This contact rides on the tip of a thermostat's bimetal blade and makes and breaks a heater's current. Depths are from the blade's front face.

- Blade: 0.4 mm thick, with a 1.6 mm hole. A window in the blade ends 2.1 mm from the hole's centre on one side; the blade's tip is 2.7 mm away on the other.
- Fixed contact: its face lies 1.8 mm in front when closed.
- Rear arm: 1.4 mm behind the blade's front face. It stops the blade on opening and has a 1.6 mm hole of its own exactly opposite.
- Opening wanted: 0.5 to 0.7 mm.
- Load: 5.2 A at 230 V AC, with only about 0.15 N of contact force on closing.
- The blade is thin and must not be bent or heated in fitting.
- 20,000 a year.

With only 0.15 N to press the faces together, any oxide film would heat up. Fine silver keeps a low contact resistance at that force, and it is soft enough to rivet cold, which spares the thin blade. The blank is cold-headed from wire, with no chips of silver lost.

The head is 3 mm wide and 1.8 mm high, so it just meets the fixed face and stays 0.6 mm clear of the blade's window. Its edge is chamfered 0.4 mm.

The blank's shank is headed to 1.5 mm, so that it passes the blade's hole freely. Riveting swells it to the 1.6 mm drawn, and its tail is upset behind to 2.4 x 0.4 mm. The tail has a second job: it strikes the rear arm. Being wider than the arm's 1.6 mm hole, it lands on the rim and can't drop in. The distance from blade to arm is 1.0 mm, less 0.4 mm of tail, which leaves an opening of 0.6 mm.

The model, in OpenSCAD:

```openscad
// Moving contact.

$fn = 96;

F_FRAME = 87;
ARM_T = 0.8;
SPACER_T = 3;
ANCHOR_T = 0.6;
BLADE_T = 0.4;
CONTACT_D = 3;
CONTACT_EDGE = 0.4;
SHANK_HOLE = 1.6;
TAIL_D = 2.4;
TAIL_H = 0.4;
F_FIXED_ARM = F_FRAME - SPACER_T - ARM_T;
F_ANCHOR = F_FIXED_ARM - SPACER_T - ANCHOR_T;
CONTACT_H = (F_FIXED_ARM - F_ANCHOR) / 2;

grip = BLADE_T;

module contact() {
    rotate_extrude()
        polygon([
            // tail
            [0, -grip - TAIL_H],
            [TAIL_D / 2, -grip - TAIL_H],
            [TAIL_D / 2, -grip],
            // shank
            [SHANK_HOLE / 2, -grip],
            [SHANK_HOLE / 2, 0],
            // head, with its chamfered edge
            [CONTACT_D / 2, 0],
            [CONTACT_D / 2, CONTACT_H - CONTACT_EDGE],
            [CONTACT_D / 2 - CONTACT_EDGE, CONTACT_H],
            [0, CONTACT_H]
        ]);
}

contact();
```
